Design the piece that joins a bought scooter wheel to its driven shaft on an outdoor robot. Measure outward from the hub's inner face, which a 40 mm sleeve on the shaft supports.

- Shaft: 28 mm diameter up to 36 mm, then an M20 thread that starts at 41 mm, with washer and nut. Key 8 × 7 × 25, sunk 4 mm in the shaft, from 7.5 to 32.5 mm.
- Wheel: centre bore 58 mm; its 14 mm disc bears at 16 mm; four 11 mm holes on a 100 mm circle. A cap fills the bore from 41.5 mm outward.
- A fixed housing, 80 mm across, ends 5 mm inside the datum.
- Torque: 130 N m peak, both ways.
- Tyre load: 1,100 N upward at 23 mm, and 880 N sideways at 215 mm radius.
- The wheel must come off without disturbing the shaft's nut.

Yearly need: 240.

The key decides the material. At 14 mm radius, 130 N m is 9.3 kN, on a flank 3 mm high and 17 mm long between the key's round ends: 182 MPa. C45 carries that with reserve, and a key that reverses at every turn would soon work loose in aluminium.

The hub is turned from bar as a flange with a boss. The flange is 16 mm thick, which puts the wheel's disc where it belongs, and 124 mm across. Its four M10 holes are tapped right through, so studs screwed in from the inner side stay put when the wheel comes off. Their heads turn round the fixed housing, outside its 80 mm.

The boss is 57.9 mm across and centres the wheel. It ends at 41 mm: past the shaft's 36 mm step, so that the nut clamps the hub, and short of the cap. The bore is chamfered at both ends and the keyway broached through.

The model, in FreeCAD:

```python
"""Wheel hub."""

import math
import FreeCAD as App
import Part
from FreeCAD import Vector


def polar(r, angles):
    return [(r * math.cos(math.radians(a)), r * math.sin(math.radians(a))) for a in angles]


STUDS = polar(50, (45, 135, 225, 315))  # four M10 on PCD 100
FLANGE_D = 124
HUB_FLANGE_T = 16
HUB_L = 41
HUB_BORE = 28
HUB_BOSS = 58
HUB_KEY = (8, 7, 25, 4)
HUB_OUTSIDE = [(FLANGE_D, 0, 1), (FLANGE_D, HUB_FLANGE_T, 1), (HUB_BOSS - 0.1, HUB_FLANGE_T), (HUB_BOSS - 0.1, HUB_L, 2)]
HUB_INSIDE = [(HUB_BORE, 0, 1), (HUB_BORE, HUB_L, 1)]


def broken(profile):
    """A turned profile with its chamfers drawn out as (diameter, z); its two ends run out into the end faces."""
    ends = [(profile[0][0] - 20, profile[0][1]), *profile, (profile[-1][0] - 20, profile[-1][1])]
    points = []
    for before, here, after in zip(ends, ends[1:], ends[2:]):
        for other in (before, after) if len(here) > 2 else (here,):
            dr, dz = (other[0] - here[0]) / 2, other[1] - here[1]
            share = here[2] / math.hypot(dr, dz) if len(here) > 2 else 0
            points.append((here[0] + 2 * dr * share, here[1] + dz * share))
    return points


def broken_bore(profile):
    """The same for a bore, whose ends open outward."""
    return [(-d, z) for d, z in broken([(-d, *rest) for d, *rest in profile])]


def half_section(outside, inside):
    """The face that a turned piece is revolved from."""
    points = [Vector(d / 2, 0, z) for d, z in broken(outside) + broken_bore(inside)[::-1]]
    return Part.Face(Part.makePolygon(points + points[:1]))


def bore(z, points, d, depth):
    """Round holes that go down from a height z."""
    return [Part.makeCylinder(d / 2, depth, Vector(x, y, z - depth)) for x, y in points]


def keyway_top(bore_d, key):
    return bore_d / 2 - key[3] + key[1] + 0.3


def keyway(bore_d, key, z0, z1):
    """A through keyway on the +x side of a bore along z."""
    return Part.makeBox(keyway_top(bore_d, key), key[0], z1 - z0, Vector(0, -key[0] / 2, z0))


def make_wheel_hub():
    hub = half_section(HUB_OUTSIDE, HUB_INSIDE).revolve(Vector(0, 0, 0), Vector(0, 0, 1), 360)
    hub = hub.cut(keyway(HUB_BORE, HUB_KEY, 0, HUB_L))
    return hub.cut(bore(HUB_FLANGE_T, STUDS, 10, HUB_FLANGE_T))


result = make_wheel_hub()
Part.show(result)
```
